Each screw actuator of a positioning stage has a round shank that passes through a holder. We need the part that keeps the shank from being pushed back out toward the knob. Distances run along the shank from the holder's face on the side away from the knob.

- The shank projects 4.5 mm from that face and carries a 3/8-40 thread, 9.5 mm across. The holder's bore is 9.53 mm.
- In use the actuator's thrust of 33 N pulls the shank toward the knob. A knob forced at the end of travel raises this to 370 N.
- Screw heads nearby leave a radius of 7 mm free round the shank's axis.
- It is fitted by hand and must come off again when the user changes the actuator for a micrometer.
- It works in room air and is wiped with isopropanol.
- Yearly need: 1,200.

This is a thin nut that takes the whole thrust and can be undone in a tight space. It is turned from C360 brass, which cuts freely and is strong enough here: with half the thread's length as metal in shear, 370 N / (3.14 × 9.5 × 3.2 × 0.5) is 8 MPa.

The nut is 3.2 mm long, which gives five turns of thread and leaves 1.3 mm of the shank showing. At 13 mm across, its face reaches about 1.4 mm past the edge of the holder's bore, after the 0.3 mm edge chamfer, and it stays 0.5 mm inside the free radius.

Two notches in the rim, opposite each other, take a spanner. They are 1.5 mm wide and only 0.8 mm deep, so 0.95 mm of metal remains between notch and thread.

CAD program (build123d, mm):

```python
"""Ring nut."""

from build123d import *

EDGE = 0.3
SHANK_D = 9.5
RING_D, RING_H, NOTCH_W, NOTCH_DEPTH = 13, 3.2, 1.5, 0.8
STANDING = (Align.CENTER, Align.CENTER, Align.MIN)

with BuildPart() as p:
    Cylinder(RING_D / 2, RING_H, align=STANDING)
    chamfer(p.edges().filter_by(GeomType.CIRCLE), EDGE)
    Hole(SHANK_D / 2)
    with BuildSketch():
        with PolarLocations(RING_D / 2, 2):
            SlotOverall(2 * NOTCH_DEPTH, NOTCH_W)
    extrude(amount=RING_H, mode=Mode.SUBTRACT)

result = p.part
```
